This is the floor of a lift-off ball hopper, 50 N full. Datum: middle of its underside, on the feed axis; x right, y back, z up.

- Deck well below: radius 123.2 at z = 0, 123.6 at 17, 132.6 at 26, 133 at 39, its top. Sockets of 18.6 mm, right through its 2.5 mm floor, at (0, -92), (±90, 8).
- An 18 mm drive shaft rises at (0, 0).
- Balls, up to 68.6 mm, drop at (0, 79). A sensor looks up through (24.2, -33.4).
- Rotor: reaches radius 118 from z = 4, and 126 from z = 34 to 60.
- A bridge, 22 wide, ends at radius 139, at 31° and 149° from x, underside z = 73; 2.9 mm screws at radius 135, ±6 beside.
- Hopper sides hinge on 3 mm pins along y at x = ±132, z = 99. Their brackets are 41.4 wide and lean out 26.5° when open.

It must fit one way only. 3,000 a year.

Tub, hinge posts and seats in one piece call for a moulding. ABS with 2.5 mm walls keeps it light to lift and stays true over 282 mm.

The tub steps out with the well, from a radius of 121.5 to 131.7 mm, so it drops in with over 1 mm to spare and leaves the rotor about 1 mm low down and 2 mm above. Three hollow lugs, 18 mm across, enter the sockets and carry the rotor's torque. Their uneven spacing allows one position only, so the 77 mm drop hole always lies over its target. Holes of 20 and 7 mm let the shaft and the sensor's light through.

The rim turns down into a skirt with ribs behind it. Two flats at z = 73 take the bridge.

At each side a hollow post, about 50 mm wide, rises to z = 108. Its cheeks hold the hinge pin, and four fins between them stop the bracket at its lean. The pin holes are drilled in a jig after moulding, to 3.05 mm.

The model, in build123d:

```python
"""Tray."""

import math
from build123d import *

THIN = 2.5  # wall
DRAFT = 1
SMALL = 2.9
SMALL_BOSS = 6.4
PIN_PLAY = 0.05
TRAY_Z = 438
TRAY_R, TRAY_TOP, SKIRT_Z, TRAY_CREASE = 141, 83, 49, 76
TRAY_WALL = [(121.5, 0), (122, 19), (130.7, 28), (131.7, TRAY_TOP)]  # outside of the tub
TRAY_RIBS, TRAY_LUGS, LUG_D = 16, [(0, -92), (-90, 8), (90, 8)], 18
TRAY_MARK = [(3.5, -1), (14, -1), (11.5, 17), (3.8, 17)]  # x, z of the recess each side of the rib that marks the tray's front
POST_W, POST_X, POST_TOP = 50, 150, 108
POCKET_R = 79
POCKET_D = 73
DROP_D = 77
FEED_JOURNAL = 18
SEPARATOR_Z = 73
SEPARATOR_ANGLE = 31
SEPARATOR_SCREWS = [(135, -6), (135, 6)]
SEPARATOR_W = 22
SENSOR_WINDOW = 7
INDEX_R, INDEX_ANGLE = POCKET_R - (POCKET_D + THIN) / 2, -54  # through deck and tray a sensor sees the foot of each pocket's wall go by
TRAY_SENSOR = (INDEX_R * math.cos(math.radians(INDEX_ANGLE)), INDEX_R * math.sin(math.radians(INDEX_ANGLE)))
HOPPER_Z = 545
HOPPER_LEAN = 26.5
SIDE_OUT = 132
PIVOT_PIN = (3, 50, 3)  # diameter, length, knurl
PIVOT = (132, 537)
PIVOT_R = 4.5
ARM_T = 9.5


def both_sides(half):
    """A closed outline from its right half."""
    return [*half, *[(-p[0], *p[1:]) for p in reversed(half)]]


def outline(corners):
    """A flat face through corners (x, y) or (x, y, radius)."""
    spots = [Vector(*c[:2]) for c in corners]
    runs = []
    for k, (spot, corner) in enumerate(zip(spots, corners)):
        radius = corner[2] if len(corner) > 2 else 0
        a, b = (spots[k - 1] - spot).normalized(), (spots[(k + 1) % len(spots)] - spot).normalized()
        half = math.radians(a.get_angle(b)) / 2
        leg = radius / math.tan(half)
        runs.append((spot + a * leg, spot + (a + b).normalized() * (radius / math.sin(half) - radius), spot + b * leg) if radius else (spot,))
    edges = []
    for before, run in zip([runs[-1], *runs], runs):
        edges.append(Edge.make_line(before[-1], run[0]))
        edges += [Edge.make_three_point_arc(*run)] if len(run) > 1 else []
    face = Face(Wire(edges))
    return face if face.normal_at().Z > 0 else -face


def oblong(width, height, radius=0, x=0, y=0):
    return [(x + a * width / 2, y + b * height / 2, radius) for a, b in ((-1, -1), (1, -1), (1, 1), (-1, 1))]


def prism(plane, corners, height, taper=0, mode=Mode.ADD):
    """Extrudes an outline from the plane; with taper it narrows as it goes."""
    face = plane * outline(corners)
    return extrude(face if height > 0 else -face, abs(height), taper=taper, mode=mode)


def lofted(sections, mode=Mode.ADD):
    """A ruled solid through (plane, corners) pairs."""
    return loft([plane * outline(corners) for plane, corners in sections], ruled=True, mode=mode)


def revolved(corners, axis=Axis.Z, mode=Mode.ADD):
    """Revolves (radius, along) corners about Z or Y."""
    return revolve((Plane.XZ if axis == Axis.Z else Plane.XY) * outline(corners), axis, mode=mode)


def round_bar(plane, spots, diameter, depth, flare=0, mode=Mode.ADD):
    """Round bodies that start on the plane and run behind it, widening by flare degrees a side."""
    root = diameter / 2 + depth * math.tan(math.radians(flare))
    seats = [Plane(plane.from_local_coords((*spot, -depth)), plane.x_dir, plane.z_dir) for spot in spots]
    add([Solid.make_cone(root, diameter / 2, depth, seat) if flare else Solid.make_cylinder(root, depth, seat) for seat in seats], mode=mode)


def holes(plane, spots, diameter, depth, draft=0):
    round_bar(plane, spots, diameter, depth, -draft, Mode.SUBTRACT)


def bosses(plane, spots, diameter, depth, mode=Mode.ADD):
    round_bar(plane, spots, diameter, depth, DRAFT, mode)


def pilots(plane, spots, screw, depth):
    holes(plane, spots, round(0.82 * screw, 1), depth, 0.55)


def plane_y(y, way=-1):
    """The plane across Y, with (-way * x, z) as its coordinates; it faces way along Y."""
    return Plane((0, y, 0), (-way, 0, 0), (0, way, 0))


def plane_z(z, way=1):
    """The plane across Z, with (way * x, y) as its coordinates; it faces way along Z."""
    return Plane((0, 0, z), (way, 0, 0), (0, 0, way))


SEPARATOR_ANGLES = (SEPARATOR_ANGLE, 180 - SEPARATOR_ANGLE)
SEPARATOR_SEATS = [Rot(0, 0, angle) * Pos(0, 0, SEPARATOR_Z) for angle in SEPARATOR_ANGLES]
PIVOT_AT = (PIVOT[0], PIVOT[1] - TRAY_Z)
POST_LEDGE, CHEEK_X = TRAY_R - 6, PIVOT[0] - 4


def post_x(z):
    """The outer face of a hopper post at height z of the tray."""
    return TRAY_R + (POST_X - TRAY_R) * (z - SKIRT_Z) / (POST_TOP - SKIRT_Z)


def post_width(mode=Mode.INTERSECT):
    prism(plane_z(SKIRT_Z), oblong(80, POST_W + 1, x=TRAY_R), POST_TOP - SKIRT_Z, 0.6, mode)


def post_hollow(wall=2.2):
    """Between a post's cheeks, open above and below."""
    with BuildPart() as hollow:
        prism(plane_y(-POST_W), [(POST_LEDGE - 0.5, SKIRT_Z - 1), (post_x(SKIRT_Z - 1) - wall, SKIRT_Z - 1), (post_x(POST_TOP + 1) - wall, POST_TOP + 1), (POST_LEDGE - 15, POST_TOP + 1),
                                 (POST_LEDGE - 15, TRAY_TOP), (POST_LEDGE - 1.2, TRAY_TOP)], -2 * POST_W)
        prism(plane_z(POST_TOP + 1), oblong(80, POST_W - 6.8, x=TRAY_R), SKIRT_Z - POST_TOP - 2, 0.6, Mode.INTERSECT)
    return hollow.part


def arm_face_x(z):
    """Where the open hopper's hinge bracket lies at height z of the tray."""
    lean = math.radians(HOPPER_LEAN)
    return SIDE_OUT + ARM_T / math.cos(lean) + (z + TRAY_Z - HOPPER_Z) * math.tan(lean)


drilled = True

(r0, _), (r1, z1), (r2, z2), (r3, _) = TRAY_WALL
ledge, fin = POST_LEDGE, PIVOT[0] + 8
with BuildPart() as room:  # under the rim
    revolved([(r2, z2), (TRAY_R - 2.4, z2), (TRAY_R - 2.4, SKIRT_Z), (TRAY_R - 3, TRAY_CREASE - 0.6), (ledge - 0.4, TRAY_TOP - THIN), (r3, TRAY_TOP - THIN)])
    for seat in SEPARATOR_SEATS:
        prism(Plane(seat).offset(-THIN), oblong(30, 29, x=ledge), 15, -DRAFT, Mode.SUBTRACT)
        bosses(Plane(seat * Pos(0, 0, -10) * Rot(180, 0, 0)), SEPARATOR_SCREWS, SMALL_BOSS + 1.2, 9, Mode.SUBTRACT)
    sections = [(SKIRT_Z - 10, r2, 1.1), (SKIRT_Z, TRAY_R - 2, 1.3), (TRAY_TOP, TRAY_R - 2, 1.95)]
    rib = lofted([(plane_z(z), [(r2 - 2, -t / 2), (r, -t / 2), (r, t / 2), (r2 - 2, t / 2)]) for z, r, t in sections], Mode.PRIVATE)
    angles = [360 * (k + 0.5) / TRAY_RIBS for k in range(TRAY_RIBS)]
    add([Rot(0, 0, angle) * rib for angle in angles if all(abs(angle - seat) > 10 for seat in SEPARATOR_ANGLES)], mode=Mode.SUBTRACT)
with BuildPart() as post:
    prism(plane_y(-POST_W), [(ledge, SKIRT_Z), (TRAY_R, SKIRT_Z), (POST_X, POST_TOP), (arm_face_x(POST_TOP), POST_TOP), (PIVOT[0] + 2, PIVOT_AT[1] + PIVOT_R),
                             (CHEEK_X + 0.3, PIVOT_AT[1] + PIVOT_R, 3.5), (CHEEK_X, TRAY_TOP - 1), (ledge, TRAY_TOP - 1)], -2 * POST_W)
    post_width()
    holes(plane_z(POST_TOP), [(0, 0)], 2 * (r3 - THIN + 0.4), POST_TOP)
with BuildPart() as chimney:  # with four fins that stop the hinge bracket
    add(post_hollow())
    with BuildPart(mode=Mode.SUBTRACT):
        for y in (-13.5, -4.5, 4.5, 13.5):
            prism(plane_z(SKIRT_Z), oblong(24, 2.4, x=fin + 11, y=y), POST_TOP - SKIRT_Z, 0.55)
        crease = POST_TOP - (arm_face_x(POST_TOP) - fin) / math.tan(math.radians(HOPPER_LEAN))
        prism(plane_y(-POST_W), [(fin - 1, SKIRT_Z), (fin + 20, SKIRT_Z), (fin + 20, POST_TOP), (arm_face_x(POST_TOP), POST_TOP), (fin, crease)], -2 * POST_W, mode=Mode.INTERSECT)
with BuildPart() as tray:
    revolved([(0, 0), (r0, 0, 3), (r1, z1), (r2, z2), (r2 + 0.35, SKIRT_Z - 10.5), (TRAY_R - 2.6, SKIRT_Z - 10.5), (TRAY_R - 2.6, SKIRT_Z), (TRAY_R, SKIRT_Z), (TRAY_R - 0.6, TRAY_CREASE), (ledge + 1, TRAY_TOP),
              (r3 - THIN, TRAY_TOP, 1), (r2 - THIN, z2 + 1), (r1 - THIN, z1 + 1), (r0 - THIN, THIN, 1), (0, THIN)])
    add([post.part, Rot(0, 0, 180) * post.part])
    add([room.part, chimney.part, Rot(0, 0, 180) * chimney.part], mode=Mode.SUBTRACT)
    for seat in SEPARATOR_SEATS:
        prism(Plane(seat), oblong(30, SEPARATOR_W + 2, x=ledge), 15, -DRAFT, Mode.SUBTRACT)
        pilots(Plane(seat), SEPARATOR_SCREWS, SMALL, 10)
    with BuildPart(mode=Mode.SUBTRACT):
        for side in (-1, 1):
            prism(plane_y(-r2), [(side * x, z) for x, z in TRAY_MARK], -15)
        revolved([(0, -2), (r0 - 0.9, -2), (r1 - 0.8, z1), (0, z1)], mode=Mode.SUBTRACT)
    bosses(plane_z(-4, -1), [(-x, y) for x, y in TRAY_LUGS], LUG_D, 5)
    holes(plane_z(-4, -1), [(-x, y) for x, y in TRAY_LUGS], LUG_D - 3.6, 4, DRAFT)
    holes(plane_z(THIN), [(0, POCKET_R)], DROP_D, THIN)
    holes(plane_z(THIN), [(0, 0)], FEED_JOURNAL + 2, THIN)
    holes(plane_z(THIN), [TRAY_SENSOR], SENSOR_WINDOW, THIN)
    if drilled:
        holes(plane_y(-POST_W), both_sides([PIVOT_AT]), PIVOT_PIN[0] + PIN_PLAY, 2 * POST_W)

result = tray.part
```
